Please close the underside of a small servo for model cars. Heights count from the surface it stands on, x from its centre.

The housing above ends at 6.5, where it measures 40.8 x 20.8. A lip 0.9 thick, 39 x 19 outside at its root and tapering 3 degrees a side, hangs from it to 5.5, and the housing's four screw posts end at 5.5 too. A circuit board 36.8 x 17.6, its corners cut away 3.1 x 3.5 with a radius of 2.4 to clear posts round the screws, has its underside at 1.8 and must be clamped up against two pillars, 1.3 x 2.8, at x -13.8 and y ±7.2. Solder tails under it reach down to 1.3, within 29 x 15. Four 2 mm screws on 35.4 x 15.4 pull everything together; their heads are 3 across and 0.6 high, and bear at 1.3. At the -x end the lip is cut away for a rubber lead bush 6.2 wide, which needs support from below at 6.5.

The servo is lowered into its bay base first. Dust must stay out. We make 20,000 a year.

A shallow tray suits moulding, in PBT-GF30 for stiffness under the screw heads. The rim has a rebate that takes the lip with 0.15 play a side, so dust meets a step.

Only two pads touch the board, right under the pillars. The floor around it lies 0.1 lower, so tightening the screws can't bend it. A well of 29.6 x 15.6 goes down to a 1 mm floor and leaves 0.3 under the solder tails.

The screw heads sit in 3.2 counterbores. A foot 0.9 high, set in from the screws, keeps the heads 0.7 off the table. A small saddle fills the gap in the lip and presses the bush upward. The bevel round the bottom edge leads the servo into its bay.

The part in build123d (millimetres):

```python
"""Bottom cover."""

from math import radians, tan
from build123d import *

LENGTH = 41
WIDTH = 21
CORNER_R = 1
LOWER_SEAM = 6.5
UPPER_SEAM = 16.4
DRAFT = 0.5
SHUT_OFF = 3
FIT = 0.1  # play a side between moulded faces
RIB, ROOT_R = 1, 0.25
STEP_R = 0.6
WALL = 1.9
LIP, LIP_HIGH = 0.9, 1
DECK = 17.4
PILLAR = (1.3, 2.8)
PILLAR_X = -13.8
PILLAR_PEG_Y = 7.2
BEVEL_ANGLE, BEVEL_HIGH = 20, 1.7
COVER_WALL = 1.4
FOOT, FOOT_HIGH, FOOT_SLOPE = (31.6, 17.8), 0.9, 15
WELL, FLOOR = (29.6, 15.6), 1  # room for the solder joints
SCREW_PITCH = (35.4, 15.4)
HEAD_D = 3
HEAD_SEAT = 1.3
CLEAR_D = 2.2
POST_R = 2.05
GAP = 0.2
MOTOR_LONG = 14
MOTOR_BOSS_HIGH = 0.8
MOTOR_Z = DECK - MOTOR_BOSS_HIGH
BOARD_THICK = 0.8
BOARD_Z = MOTOR_Z - MOTOR_LONG - BOARD_THICK
LEDGE_Z = BOARD_Z - FIT  # the cover touches the board under the pillars only, so that closing it doesn't bend it
BUSH_NECK = (6.2, 3.2)


def level(z, base=0, x=0):
    """The plane at height z and on the axis at x, in a piece whose own origin lies at height base."""
    return Plane((x, 0, z - base), x_dir=(1, 0, 0), z_dir=(0, 0, 1))


def lean(rise, angle=DRAFT):
    return rise * tan(radians(angle))


def plan(inset):
    return LENGTH - 2 * inset, WIDTH - 2 * inset


def rim(part, z):
    """The outer edges of the widest flat face at z."""
    faces = part.faces().filter_by(Plane.XY).filter_by_position(Axis.Z, z - 0.001, z + 0.001)
    return max((face.outer_wire() for face in faces), key=lambda wire: wire.bounding_box().diagonal).edges()


def extrude_drafted(amount, angle=DRAFT, mode=Mode.ADD):
    """Extrudes the last sketch along z. It narrows on its way, or widens if the angle is negative."""
    prisms = []
    for prism in extrude(amount=amount, mode=Mode.PRIVATE).solids():
        box = prism.bounding_box()
        start = Plane((0, 0, box.min.Z if amount > 0 else box.max.Z), z_dir=(0, 0, amount))
        prisms.append(prism.draft(prism.faces().filter_by(Plane.XY, reverse=True), start, angle))
    add(prisms, mode=mode)


def case_room(mouth, depth, inset, post_r):
    """The drafted hollow of a case piece from the plane of its mouth, with round roots and the four screw posts left standing."""
    with BuildPart() as room:
        with BuildSketch(mouth):
            Rectangle(*plan(inset))
        extrude_drafted(depth)
        with BuildSketch(mouth):
            with GridLocations(SCREW_PITCH[0] + 2 * post_r, SCREW_PITCH[1] + 2 * post_r, 2, 2):
                RectangleRounded(4 * post_r, 4 * post_r, post_r)
        extrude_drafted(depth, -DRAFT, Mode.SUBTRACT)
        upright = [edge for edge in room.edges() if edge.bounding_box().size.Z > abs(depth) / 2]
        fillet([edge for edge in upright if max(abs(edge.center().X) - LENGTH / 2, abs(edge.center().Y) - WIDTH / 2) > -inset - RIB / 2], 2 * ROOT_R)
        fillet(rim(room, mouth.origin.Z + depth), ROOT_R)
    return room.part


inset, taper = lean(UPPER_SEAM - LOWER_SEAM), lean(LOWER_SEAM - FOOT_HIGH - BEVEL_HIGH)
rebate_z = LOWER_SEAM - LIP_HIGH
with BuildPart() as cover:
    with BuildSketch(level(LOWER_SEAM)):
        RectangleRounded(*plan(inset), CORNER_R)
    extrude_drafted(FOOT_HIGH + BEVEL_HIGH - LOWER_SEAM)
    with BuildSketch(level(FOOT_HIGH + BEVEL_HIGH)):
        RectangleRounded(*plan(inset + taper), CORNER_R - taper)
    extrude_drafted(-BEVEL_HIGH, BEVEL_ANGLE)
    with BuildSketch(level(FOOT_HIGH)):
        RectangleRounded(*FOOT, CORNER_R)
    extrude_drafted(-FOOT_HIGH, FOOT_SLOPE)
    # Rebate for the lip, the room whose floor backs the board, and the well under the board
    with BuildSketch(level(rebate_z)):
        RectangleRounded(*plan(WALL - LIP - FIT), STEP_R)
    extrude_drafted(LIP_HIGH, -SHUT_OFF, Mode.SUBTRACT)
    add(case_room(level(rebate_z), LEDGE_Z - rebate_z, COVER_WALL, POST_R), mode=Mode.SUBTRACT)
    with BuildSketch(level(LEDGE_Z)):
        RectangleRounded(*WELL, STEP_R)
    extrude_drafted(FLOOR - LEDGE_Z, SHUT_OFF, Mode.SUBTRACT)
    # Two pads that clamp the board against the pillars
    with BuildSketch(level(BOARD_Z, x=PILLAR_X)):
        with GridLocations(0, 2 * PILLAR_PEG_Y, 1, 2):
            Rectangle(*PILLAR)
    extrude_drafted(FLOOR - BOARD_Z, -SHUT_OFF)
    # Saddle that presses the lead bush up into its notch
    with BuildSketch(level(LOWER_SEAM, x=WALL - FIT - LENGTH / 2)):
        Rectangle(LIP + GAP, BUSH_NECK[0] - GAP, align=(Align.MAX, Align.CENTER))
    extrude_drafted(LEDGE_Z - LOWER_SEAM, -DRAFT)
    # Screw holes
    with BuildSketch(level(HEAD_SEAT)):
        with GridLocations(*SCREW_PITCH, 2, 2):
            Circle(CLEAR_D / 2)
    extrude_drafted(rebate_z - HEAD_SEAT, -DRAFT, Mode.SUBTRACT)
    with BuildSketch(level(HEAD_SEAT)):
        with GridLocations(*SCREW_PITCH, 2, 2):
            Circle(HEAD_D / 2 + FIT)
    extrude_drafted(-HEAD_SEAT, -SHUT_OFF, Mode.SUBTRACT)

result = cover.part
```
